This compound gear is the middle step of a solar toy's reduction and runs loose on a fixed 2.0 mm steel shaft, at about 300 rpm and at most 1.7 mN m, dry. Measured along the shaft from the lower of two fixed stops, the upper stop is at 4.8 mm; the driven wheel (42 teeth, module 0.5, profile shift −0.3) lies from 1.5 to 2.7, and the driving pinion (8 teeth, shift +0.3) from 3.0 to 4.9, both on one axis 12.5 mm away. Above 4.9 a disc of 9.7 mm radius turns on that same axis; yearly need is 60,000.

With 12.5 mm between the axes, the 8-tooth driver asks for a 42-tooth wheel and the 42-tooth driven wheel for an 8-tooth pinion. I mould both in one piece of acetal, which runs dry on steel.

The pinion is shifted by +0.3 to thicken its roots, and the wheel by −0.3 to keep the distance. The pinion stands from 0.2 to 3.2 mm and the wheel from 3.2 to 4.4. A 3.9 mm thrust boss ends at 4.6. That leaves 0.4 mm of end play, and at either end of it both meshes keep their full 1.2 mm width.

Load is small: 1.7 mN m on a 2 mm pitch radius is 0.85 N. The bore is 2.15 mm, which leaves 0.45 mm under the pinion's roots. The gate lies in a dimple 0.3 mm deep in the web, clear of the thrust boss.

The part in CadQuery (millimetres):

```python
"""Green gear. Z = 0 lies 2.4 mm below the lower stop, so levels here are 2.4 more than those measured from that stop."""

from math import acos, cos, degrees, pi, radians, sin, tan
import cadquery as cq

PLAY = 0.2  # running clearance
LEAD_IN = 0.3
GATE_WELL = 1.8
WEB_WELL_DEPTH = 0.3
FINE = 0.5
PRESSURE_ANGLE = 20
BACKLASH = 0.2
PINION_SHIFT = 0.3
PINION_TEETH = 8
WHEEL_TEETH = 42
WEB_GATE = (4.6, 0)


def polar(radius, angle):
    return radius * cos(radians(angle)), radius * sin(radians(angle))


SHAFT_BORE = 2.15
GREEN_FACES = (5.6, 6.8)
GREEN_PINION_END = 2.6


def gear(module, teeth, base, top, shift=0):
    """A spur gear between two levels, with involute teeth, the first on +X."""
    pitch, angle = module * teeth / 2, radians(PRESSURE_ANGLE)
    base_radius = pitch * cos(angle)
    tip, root = pitch + module * (1 + shift), pitch - module * (1.25 - shift)
    thickness = module * (pi / 2 + 2 * shift * tan(angle) - BACKLASH / 2)

    def half(radius):
        roll = acos(base_radius / max(radius, base_radius))
        return degrees(thickness / (2 * pitch) + tan(angle) - angle - tan(roll) + roll)

    foot = max(base_radius, root)
    middle = foot + 0.4 * (tip - foot)
    outline = cq.Workplane("XY", origin=(0, 0, base))
    for k in range(teeth):
        rising, falling = (
            [polar(r, 360 * k / teeth + side * half(r)) for r in (root, foot, middle, tip)] for side in (-1, 1)
        )
        outline = outline.moveTo(*rising[0]) if k == 0 else outline.lineTo(*rising[0])
        outline = (
            outline.lineTo(*rising[1])
            .threePointArc(rising[2], rising[3])
            .lineTo(*falling[3])
            .threePointArc(falling[2], falling[1])
            .lineTo(*falling[0])
        )
    return outline.close().extrude(top - base)


wheel = gear(FINE, WHEEL_TEETH, *GREEN_FACES, -PINION_SHIFT)
pinion = gear(FINE, PINION_TEETH, GREEN_PINION_END, GREEN_FACES[0], PINION_SHIFT)
boss = cq.Workplane("XY", origin=(0, 0, GREEN_FACES[1])).circle(3.9 / 2).extrude(PLAY)

gate_well = (
    cq.Workplane("XY", origin=(*WEB_GATE, GREEN_FACES[1] - WEB_WELL_DEPTH))
    .circle(GATE_WELL / 2)
    .extrude(WEB_WELL_DEPTH)
    .faces("<Z")
    .chamfer(WEB_WELL_DEPTH / 3)
)

result = (
    wheel.union(pinion)
    .union(boss)
    .faces(">Z")
    .workplane(origin=(0, 0, 0))
    .hole(SHAFT_BORE)
    .faces(">Z")
    .edges(cq.selectors.RadiusNthSelector(0))
    .chamfer(LEAD_IN)
    .cut(gate_well)
)
```
